- Job: the fixed, rigid internal gear of a strain wave unit. Datum z = 0 is its seat on a bearing ring, plus towards the front.
- Bearing ring: a recess of 47 mm bore, 5 mm deep, for centring. Its mouth is widened to 49.6 mm, 0.75 deep, for a 46.5 x 1 O-ring, which seals the joint.
- Rear cover: clamps the gear from behind and centres on its outside with a 60 mm bore, up to 5.5 mm deep. It must be able to shift slightly to suit the running mesh. A groove in its face, from 46 to 49 mm in diameter, holds a second such O-ring against the gear's rear face.
- Twenty M3 screws on a 54 mm circle, 18 degrees apart, pass through.
- Mating gear: 100 shifted 20 degree involute teeth from a 0.4 module hob, tips 43.68 mm, roots 42.76. It is bent oval by 0.3 mm each way, has teeth 7.5 mm wide, from z = -6.5 to 1, and turns back two teeth per input turn. This gear slides over it from the rear.
- 91 N m in an emergency stop; grease; 3,000 a year.

An oval gear of 100 teeth that loses two teeth a turn needs 102 gaps round it. The ring is ductile iron, which broaches cleanly; at 3,000 a year a broach pays. Pilots and faces are then ground true to the teeth.

Bent out, the mating tips reach 44.28 mm. With tips at 43.6 and roots at 44.5, the teeth engage by 0.34 mm and keep 0.11 at the root. At the short axis the mating tips shrink to 43.08 and pass with 0.26 to spare. From the root inward, each flank is a line at 29 degrees as far as diameter 43.9, then an arc of 0.6 mm radius that falls away, so that an entering tooth finds its gap under load.

A spigot, 4.5 mm long, centres the ring and carries the O-ring. The outside is 59.95 mm, which gives the cover 0.05 of play. The front tooth edges are bevelled by 0.4 to slide over the oval gear. Between roots and screw holes stand 3 mm of iron.

The part in CadQuery (millimetres):

```python
"""Circular spline. The rigid gear. z = 0 is its seat on the inner ring; a gap lies on X."""

import math
import cadquery as cq

EDGE, LEAD = 0.3, 0.5  # broken edges and lead-in chamfers
PLAY = 0.02  # of pilots, h7 in H7, off the shaft
BOLT_D = 3.5  # clearance for M3
REAR_PCD, REAR_PLACES = 54, 20  # sixteen for the user's bolts, four for retaining screws
RATIO = 50  # cam, flexspline and circular spline are measured and paired by grade, which takes out the backlash
FLEX_TEETH = 2 * RATIO
RING_TEETH = FLEX_TEETH + 2
RING_TIP_D, RING_KNEE_D, RING_ROOT_D = 43.6, 43.9, 44.5
GAP_W, GAP_ANGLE, TIP_ARC = 0.585, 29, 0.6  # the gap's width at the knee, the line's slope, and the arc's radius
FLEX_ROOM_D = 45  # kept clear round the bent rim
SPLINE_D, SPLINE_W = 60, 6.5
SPIGOT_D, SPIGOT_L = 47, 4.5
TOOTH_LEAD = 0.4  # the teeth are bevelled where the flexspline enters
COVER_PLAY = 0.05  # the rear cover centres itself on the turning mesh before it is tightened


def polar(radius, angle):
    return radius * math.cos(math.radians(angle)), radius * math.sin(math.radians(angle))


def half_section(corners):
    """A turned outline in XZ. A corner is (diameter, z), or (diameter, z, size) for a chamfer."""
    points = []
    for before, corner, after in zip(corners[-1:] + corners[:-1], corners, corners[1:] + corners[:1]):
        here = cq.Vector(corner[0] / 2, corner[1])
        if len(corner) == 3:
            for other in (before, after):
                along = (cq.Vector(other[0] / 2, other[1]) - here).normalized()
                points.append(here + along * corner[2])
        else:
            points.append(here)
    return cq.Workplane("XZ").polyline(points).close()


def gap_flank():
    """One flank of the circular spline's gap on X: its root, its knee, and the middle and end of its tip arc, which runs on past the bore."""
    knee = RING_KNEE_D / 2, GAP_W / 2
    root = RING_ROOT_D / 2, knee[1] - (RING_ROOT_D - RING_KNEE_D) / 2 * math.tan(math.radians(GAP_ANGLE))
    out, up = polar(TIP_ARC, 90 - GAP_ANGLE)
    centre = knee[0] + out, knee[1] + up
    arc = [RING_TIP_D / 2 - (RING_KNEE_D - RING_TIP_D) * share for share in (-0.2, 0.1)]
    return [root, knee, *[(x, centre[1] - math.sqrt(TIP_ARC**2 - (centre[0] - x) ** 2)) for x in arc]]


left = gap_flank()
right = [(x, -y) for x, y in left]
gap = (
    cq.Workplane("XY")
    .moveTo(*left[3])
    .threePointArc(left[2], left[1])
    .lineTo(*left[0])
    .lineTo(*right[0])
    .lineTo(*right[1])
    .threePointArc(right[2], right[3])
    .close()
    .extrude(-SPLINE_W)
)
gaps = cq.Workplane("XY").polarArray(0, 0, 360, RING_TEETH).eachpoint(gap)

ring = half_section([
    (FLEX_ROOM_D, SPIGOT_L, EDGE), (SPIGOT_D - PLAY, SPIGOT_L, EDGE), (SPIGOT_D - PLAY, 0),
    (SPLINE_D - COVER_PLAY, 0, EDGE), (SPLINE_D - COVER_PLAY, -SPLINE_W, LEAD),
    (RING_TIP_D, -SPLINE_W), (RING_TIP_D, 0, TOOTH_LEAD), (FLEX_ROOM_D, 0),
]).revolve(360, (0, 0, 0), (0, 1, 0))

result = (
    ring.cut(gaps)
    .copyWorkplane(cq.Workplane("XY"))
    .polarArray(REAR_PCD / 2, 0, 360, REAR_PLACES)
    .hole(BOLT_D)
)
```
